- Floor of the electrical cabinet on a field robot.
- Datum: rear face of the cross beam that it rests on, at the robot's middle; x forward, y left. The beam's top runs from x 0 to 80 mm.
- A post of 60 × 80 mm stands on the beam, from x 0 to 60 and y −40 to 40.
- The side walls stand on the floor. Their outsides run at y ±200 from x −105 forward to x −30, then straight to x 56, y ±41.
- A removable cover closes the back, and the sides up to x −80, with its inside at x −268 and y ±202 and a 2 mm gasket gap.
- Cable entry: opening 28 × 330 at x −205, y 0; M4 rivet nuts (6 mm holes) at y ±175.
- Air outlet: opening 92 × 92 at x −118, y −105; the same nuts 58 mm to each side in y.
- Load: 250 N at x −90, at a bump.
- Outdoors, hosed down. 150 a year.

The floor is a flat sheet with openings, so it is laser-cut in one go from 3 mm 304, with no bends.

A notch lets it slide round the post, so it can be welded to both post and beam. The notch is 81 mm wide, because the post's own 80 mm would leave no play: a tube 1% over size measures 80.8 mm and wouldn't go in. The weld closes the gap. The front corners taper with the walls, and the back edge stops at x −266 to leave the gasket its 2 mm.

It overhangs the beam by 266 mm. At the beam's edge it is 289 mm wide, and 250 N × 90 mm = 22.5 N m gives 52 MPa there, before the welded walls help. The cable entry and the air outlet leave a web of 27 mm between them. The rivet nuts' 6 mm holes are cut with the outline, so the bought units need no marking out.

CAD program (FreeCAD, mm):

```python
"""Cabinet floor. The datum, the cross beam's rear face, lies at x = 430 here; z = 0 is the beam's top."""

import FreeCAD as App
import Part
from FreeCAD import Vector

REAR_X = 470
REAR_W = 80
REAR_BACK = REAR_X - REAR_W / 2
NOTCH_W = 81  # a post 1% over size still goes in
CAB_BACK = 160
CAB_KNEE = 400
CAB_NOSE = 486
CAB_LOW = 200
CAB_T = 3
ENTRY_X = 225
ENTRY_HALF = 165
GASKET_GAP = 2
OUTLET_AT = (312, -105)
OUTLET_W = 104
OUTLET_HOLE = 92
RIVET_HOLE = 6
Z = Vector(0, 0, 1)


def both_sides(half):
    """An outline that is symmetric in its second coordinate, from one half."""
    return [*half, *[(x, -y) for x, y in reversed(half)]]


def upright_edges(shape):
    return [e for e in shape.Edges if e.BoundBox.ZLength > CAB_T / 2]


def rect(u0, v0, u1, v1, r):
    box = Part.makeBox(u1 - u0, v1 - v0, CAB_T, Vector(u0, v0, 0))
    return box.makeFillet(r, upright_edges(box))


def pins(d, points):
    """Round bosses from each point, as high as the plate."""
    return [Part.makeCylinder(d / 2, CAB_T, Vector(x, y, 0)) for x, y in points]


def cabinet_plate():
    back = CAB_BACK + 2 + GASKET_GAP
    points = both_sides([(back, CAB_LOW), (CAB_KNEE, CAB_LOW), (CAB_NOSE, NOTCH_W / 2), (REAR_BACK, NOTCH_W / 2)])
    wire = Part.makePolygon([Vector(x, y, 0) for x, y in points + points[:1]])
    plate = Part.Face(wire).extrude(Z * CAB_T)
    for x, r in [(back, 3), (CAB_KNEE, 4)]:
        plate = plate.makeFillet(r, [e for e in upright_edges(plate) if abs(e.CenterOfMass.x - x) < 0.01])
    return plate


cutters = [rect(ENTRY_X - 14, -ENTRY_HALF, ENTRY_X + 14, ENTRY_HALF, 6)]
cutters += pins(RIVET_HOLE, [(ENTRY_X, s * (ENTRY_HALF + 10)) for s in (-1, 1)])
(x, y), half = OUTLET_AT, OUTLET_HOLE / 2
cutters.append(rect(x - half, y - half, x + half, y + half, 6))
cutters += pins(RIVET_HOLE, [(x, y + s * (OUTLET_W / 2 + 6)) for s in (-1, 1)])

result = cabinet_plate().cut(cutters)
Part.show(result)
```
